This link joins the shoulder and elbow of a SCARA robot, 225 mm apart. Heights count from the robot's foot. The shoulder reducer's output faces up at 212 (Ø52 pilot, eight M6 on Ø32); its body below is Ø93 up to 190, then Ø72. The elbow reducer's output faces down at 181 (Ø44 pilot, eight M5 on Ø28); its body above is Ø79 down to 203, then Ø63. Screw heads stand 5 and 4 mm on their flanges.

A Ø20 stop bolt sits 28 mm deep in the underside, 88 mm from the shoulder, and takes 19 kN sideways in a crash. An Ø8 pin from the outer arm travels at radius 48 round the elbow, down to 196, and needs end stops just past ±145°. The base ends at 174; the outer arm turns above 206 at the elbow. The tool pushes up with 150 N, 400 mm from the shoulder. Build 1,500 a year.

The two outputs overlap in height, so the link is high at the shoulder and low at the elbow: a hub up to 234, a boss down to 165, and between them an arm with its underside at 176 and its top sloping down to 204.

I cast it in A356 in a gravity die, with 2° draft in the cored pockets and 1.5 mm of stock on most machined faces. Output floors are 11 and 8 mm thick, with Ø46 wells for the screw heads.

Pockets from below leave a 10 mm centre rib. At the last pair, the 8 mm roof and 28 mm of total rib width see 37.5 N m from the tool, about 8 MPa. Stiffness matters more than strength here. Between two pairs I leave a 28 mm cross rib for the stop bolt.

The elbow pin runs in a 12 mm track, whose ends take crushable buffers. Reamed Ø5 holes let both joints be pinned at zero.

CAD program (CadQuery, mm):

```python
"""Inner arm."""

import math
import cadquery as cq

UP = (0, 0, 1)
DOWN = (0, 0, -1)
PITCH = {3: 0.5, 4: 0.7, 5: 0.8, 6: 1, 8: 1.25, 10: 1, 12: 1, 16: 1, 17: 1, 22: 1, 25: 1.5}
CLEAR = {3: 3.4, 4: 4.5, 5: 5.5, 6: 6.6, 8: 9}
LEAD_IN = 0.5
EDGE_BREAK = 0.4  # chamfer on the edges that a hand meets
STOCK, CORE_DRAFT = 1.5, 2  # on the faces of castings that are machined; degrees in their pockets


class Holes:
    """Like holes: their mouths, the way in, and whether they are tapped."""

    def __init__(self, at, way, d, depth, tapped=False):
        self.at, self.way, self.d, self.depth, self.tapped = at, way, d, depth, tapped


class Reducer:
    def __init__(self, length, output, output_circle, output_screw):
        self.length, self.output = length, output
        self.output_circle, self.output_screw = output_circle, output_screw


def ring(d, count, z, start=0, x=0):
    return [(x + d / 2 * math.cos(a), d / 2 * math.sin(a), z) for a in (math.radians(start + k * 360 / count) for k in range(count))]


def polar(r, degrees, x=0):
    return (x + r * math.cos(math.radians(degrees)), r * math.sin(math.radians(degrees)))


def lean(height, degrees):
    return height * math.tan(math.radians(degrees))


INNER_L = 225
J1_GEAR = Reducer(38, 52, 32, 6)  # strain wave unit, size 20
J2_GEAR = Reducer(36, 44, 28, 5)  # strain wave unit, size 17
GEAR_SCREWS = 8
STOP_H = 10
J1_STOP_R = 88
J2_STOP_R = 48
BOLT_D = 20
BOLT_IN = 28
BOLT_AIR = 2.5
STOP_SLOT = 12
J2_TRACK_END = 22.5
ZERO_D, J1_ZERO_R, J2_ZERO_TURN = 5, 56.5, 200  # a pin through both links holds each joint at 0 while its encoder is set
BASE_H = 174
ARM_GAP = 2
ARM_Z, ARM_TOP, RAMP_TOP, RAMP_X, HUB_TOP, BOSS_Z = BASE_H + ARM_GAP, 204, 219.5, (25, 150), 234, 165
SHOULDER_R, ELBOW_R, WAIST, ARM_DRAFT, ARM_EDGE = 63, 58, 72, 1, 3
HUB_ROWS = [(212, 61.6, -1, 62.1), (220, 57.5, -7.5, 61.8), (228, 54.4, -11.2, 61.5), (HUB_TOP + STOCK, 53, -12.4, 61.2)]
HUB_BLEND, HUB_EDGE = 35, 7
BOSS_R, BOSS_X = 52.5, INNER_L - 5
CAP_CIRCLE = 62
CAP_SEAT = 72
CAP_SUNK = 2.5
J1_OUT_Z, J2_GEAR_Z = BASE_H + J1_GEAR.length, 217
J2_OUT_Z = J2_GEAR_Z - J2_GEAR.length
J1_POCKET = [(100, 197), (77, J1_OUT_Z - 2)]  # diameter, floor
J2_POCKET = [(85, 195), (68, J2_OUT_Z + 2)]
J1_FLOOR, J2_FLOOR, HEAD_ROOM = 11, 8, 46  # under the output screws' heads
RIB_POCKETS = [(58, 74, 204), (102, 126, 199), (134, 164, 196)]  # from, to, roof; a cross rib carries the J1 stop bolt
RIB_W, POCKET_W = 10, 54
J1_OUT_HOLES = Holes(ring(J1_GEAR.output_circle, GEAR_SCREWS, J1_OUT_Z + J1_FLOOR), DOWN, CLEAR[J1_GEAR.output_screw], J1_FLOOR)
J2_OUT_HOLES = Holes(ring(J2_GEAR.output_circle, GEAR_SCREWS, J2_OUT_Z - J2_FLOOR, x=INNER_L), UP, CLEAR[J2_GEAR.output_screw], J2_FLOOR)
TOP_CAP_TAPS = Holes(ring(CAP_CIRCLE, 4, HUB_TOP - CAP_SUNK, 45), DOWN, 3, 7.5, True)
LOW_CAP_TAPS = Holes(ring(CAP_CIRCLE, 4, BOSS_Z + CAP_SUNK, 45, INNER_L), UP, 3, 7.5, True)
BOLT_ROOM = BOLT_D - 2 * STOCK
J2_TRACK_Z = J2_POCKET[0][1]
J1_ZERO = Holes([(0, -J1_ZERO_R, ARM_Z)], UP, ZERO_D, 53)
J2_ZERO = Holes([(*polar(J2_STOP_R, J2_ZERO_TURN, INNER_L), BOSS_Z)], UP, ZERO_D, J2_TRACK_Z - BOSS_Z)


def rod(d, z0, z1, at=(0, 0)):
    return cq.Workplane("XY", origin=(at[0], at[1], z0)).circle(d / 2).extrude(z1 - z0)


def spin(profile, at=(0, 0)):
    """Revolves (radius, height) points about an upright axis."""
    return cq.Workplane("XZ", origin=(at[0], at[1], 0)).polyline(profile).close().revolve(360, (0, 0, 0), (0, 1, 0))


def drill(body, *patterns):
    """Cuts holes. A tapped one ends in the drill's point."""
    for holes in patterns:
        r, depth = holes.d / 2, holes.depth
        profile = [(0, 0), (r, 0), (r, depth)]
        if holes.tapped:
            pitch = PITCH[holes.d]
            core_r, drilled = (holes.d - pitch) / 2, depth + 3 * pitch
            profile += [(core_r, depth), (core_r, drilled), (0, drilled + lean(core_r, 31))]
        else:
            profile += [(0, depth)]
        for x, y, z in holes.at:
            body = body.cut(spin([(a, z + holes.way[2] * h) for a, h in profile], (x, y)))
    return body


def bore(d, mouth, floor, at=(0, 0)):
    """A fitted bore with its lead-in."""
    way = math.copysign(LEAD_IN, floor - mouth)
    return spin([(0, mouth), (d / 2 + LEAD_IN, mouth), (d / 2, mouth + way), (d / 2, floor), (0, floor)], at)


def core(d, mouth, floor, x=0, y=0):
    """A round cored pocket, d at its mouth, drafted, with a rounded floor."""
    profile = [(0, mouth), (d / 2, mouth), (d / 2 - lean(abs(floor - mouth), CORE_DRAFT), floor), (0, floor)]
    return spin(profile, (x, y)).edges(">Z" if floor > mouth else "<Z").fillet(2)


def flip(point):
    return (point[0], -point[1])


def stop_track(centre, r, end, floor, width):
    """A round-ended slot about the centre, open towards +x."""
    inner, outer = r - width / 2, r + width / 2
    return (
        cq.Workplane("XY", origin=(centre[0], centre[1], floor))
        .moveTo(*polar(outer, end))
        .threePointArc((-outer, 0), polar(outer, -end))
        .tangentArcPoint(polar(inner, -end), relative=False)
        .threePointArc((-inner, 0), polar(inner, end))
        .tangentArcPoint(polar(outer, end), relative=False)
        .close()
        .extrude(STOP_H)
    )


def hub_section(z, r, x, flush):
    """An arc in front, an arc about J1 behind, and a blend on each side that touches both."""
    to_axis, to_centre = flush - HUB_BLEND, r - HUB_BLEND
    rear = math.degrees(math.acos((to_axis**2 + x**2 - to_centre**2) / (2 * x * to_axis)))
    blend = polar(to_axis, rear)
    front = math.degrees(math.atan2(blend[1], blend[0] - x))
    arcs = [
        ((x, 0), r, -front, front),
        (blend, HUB_BLEND, front, rear),
        ((0, 0), flush, rear, 360 - rear),
        (flip(blend), HUB_BLEND, -rear, -front),
    ]
    return cq.Wire.assembleEdges(
        [cq.Edge.makeCircle(radius, cq.Vector(*c, z), cq.Vector(*UP), a0, a1) for c, radius, a0, a1 in arcs]
    )


def neck(r, blend):
    """Where a blend from a round end meets the waist, and where it meets the round, from the round's centre."""
    height = WAIST / 2 + blend
    reach = math.sqrt((r + blend) ** 2 - height**2)
    return reach, (reach * r / (r + blend), height * r / (r + blend))


# the arm's drafted body
near, near_touch = neck(SHOULDER_R, 60)
reach, touch = neck(ELBOW_R, 40)
far_end, far_touch = INNER_L - reach, (INNER_L - touch[0], touch[1])
arm = (
    cq.Workplane("XY", origin=(0, 0, ARM_Z))
    .moveTo(near, WAIST / 2)
    .lineTo(far_end, WAIST / 2)
    .tangentArcPoint(far_touch, relative=False)
    .threePointArc((INNER_L + ELBOW_R, 0), flip(far_touch))
    .tangentArcPoint((far_end, -WAIST / 2), relative=False)
    .lineTo(near, -WAIST / 2)
    .tangentArcPoint(flip(near_touch), relative=False)
    .threePointArc((-SHOULDER_R, 0), near_touch)
    .tangentArcPoint((near, WAIST / 2), relative=False)
    .close()
    .extrude(HUB_TOP - ARM_Z, taper=ARM_DRAFT)
)

high, low, far = (RAMP_X[0], RAMP_TOP), (RAMP_X[1], ARM_TOP), 2 * INNER_L
above_roof = (
    cq.Workplane("XZ")
    .moveTo(*high)
    .spline(
        [(sum(RAMP_X) / 2, (RAMP_TOP + ARM_TOP) / 2 + 1.5), low],
        tangents=[(1, 0), (1, 0)],
        includeCurrent=True,
    )
    .lineTo(far, ARM_TOP)
    .lineTo(far, far)
    .lineTo(-far, far)
    .lineTo(-far, RAMP_TOP)
    .close()
    .extrude(2 * SHOULDER_R, both=True)
)
arm = arm.cut(above_roof)
# the edges between the roof and the drafted sides
arm = arm.edges("not |Y").filter(lambda e: e.BoundingBox().zmin > ARM_TOP - 5).fillet(ARM_EDGE)

hub = cq.Workplane(obj=cq.Solid.makeLoft([hub_section(*row) for row in HUB_ROWS]))
hub = hub.faces(">Z").edges().fillet(HUB_EDGE)


def at_hub_foot(edge):
    """Whether an edge lies where the hub rises out of the arm."""
    middle = cq.Vertex.makeVertex(*edge.positionAt(0.5).toTuple())
    return all(middle.distance(body.val()) < 0.01 for body in (arm, hub))


skin = arm.union(hub).edges().filter(at_hub_foot).fillet(ARM_EDGE)

boss = spin(
    [(0, ARM_Z), (BOSS_R, ARM_Z), (BOSS_R - lean(ARM_Z - BOSS_Z, 3), BOSS_Z - STOCK), (0, BOSS_Z - STOCK)],
    (BOSS_X, 0),
)
boss = boss.edges("<Z").fillet(7)
skin = skin.union(boss).edges("%CIRCLE").filter(lambda e: abs(e.radius() - BOSS_R) < 0.01).fillet(2)

# the cored pockets that open upward, and those that open downward
above = [core(HEAD_ROOM - 2 * STOCK, HUB_TOP + STOCK, J1_OUT_Z + J1_FLOOR + STOCK)]
above += [core(d - 2 * STOCK, ARM_TOP, z + STOCK, INNER_L) for d, z in J2_POCKET]
below = [core(HEAD_ROOM - 2 * STOCK, BOSS_Z - STOCK, J2_OUT_Z - J2_FLOOR - STOCK, INNER_L)]
below += [core(d - STOCK, ARM_Z, z - STOCK) for d, z in J1_POCKET]
below.append(core(BOLT_ROOM, ARM_Z, ARM_Z + BOLT_IN + BOLT_AIR, J1_STOP_R))
for x0, x1, roof in RIB_POCKETS:
    for side in (1, -1):
        below.append(
            cq.Workplane("XY", origin=((x0 + x1) / 2, side * (POCKET_W + RIB_W) / 4, ARM_Z))
            .sketch()
            .rect(x1 - x0, (POCKET_W - RIB_W) / 2)
            .vertices()
            .fillet(6)
            .finalize()
            .extrude(roof - ARM_Z, taper=CORE_DRAFT)
            .faces(">Z")
            .edges()
            .fillet(3)
        )

part = skin
for pocket in above + below:
    part = part.cut(pocket)

# the outline of the inner arm's underside, and the mouths of the pockets between its ribs
underside = max(
    part.faces("|Z").filter(lambda f: abs(f.Center().z - ARM_Z) < 0.01).vals(),
    key=lambda f: f.Area(),
)
arm_rims = underside.outerWire().Edges()
for wire in underside.innerWires():
    if abs(wire.BoundingBox().center.y) > RIB_W:
        arm_rims += wire.Edges()
part = part.newObject(arm_rims).chamfer(EDGE_BREAK)

elbow = (INNER_L, 0)
part = part.cut(rod(4 * SHOULDER_R, HUB_TOP, HUB_TOP + 2 * STOCK))
part = part.cut(rod(4 * ELBOW_R, BOSS_Z, BOSS_Z - 2 * STOCK, elbow))
for d, z in J1_POCKET:
    part = part.cut(rod(d, ARM_Z, z))
for d, z in J2_POCKET:
    part = part.cut(rod(d, ARM_TOP, z, elbow))
part = part.cut(bore(J1_GEAR.output, J1_POCKET[-1][1], J1_OUT_Z))
part = part.cut(bore(J2_GEAR.output, J2_POCKET[-1][1], J2_OUT_Z, elbow))
part = part.cut(bore(BOLT_D, ARM_Z, ARM_Z + BOLT_IN, (J1_STOP_R, 0)))
part = part.cut(rod(CAP_SEAT, HUB_TOP, HUB_TOP - CAP_SUNK))
part = part.cut(rod(CAP_SEAT, BOSS_Z, BOSS_Z + CAP_SUNK, elbow))
part = (
    part.edges("%CIRCLE")
    .filter(lambda e: abs(e.radius() - CAP_SEAT / 2) < 0.01)
    .filter(lambda e: any(abs(e.Center().z - z) < 0.01 for z in (HUB_TOP, BOSS_Z)))
    .chamfer(EDGE_BREAK)
)
part = part.cut(rod(HEAD_ROOM, HUB_TOP, J1_OUT_Z + J1_FLOOR))
part = part.cut(rod(HEAD_ROOM, BOSS_Z, J2_OUT_Z - J2_FLOOR, elbow))
part = part.cut(stop_track(elbow, J2_STOP_R, J2_TRACK_END, J2_TRACK_Z, STOP_SLOT))
part = drill(part, J1_OUT_HOLES, J2_OUT_HOLES, TOP_CAP_TAPS, LOW_CAP_TAPS, J1_ZERO, J2_ZERO)

result = part
```
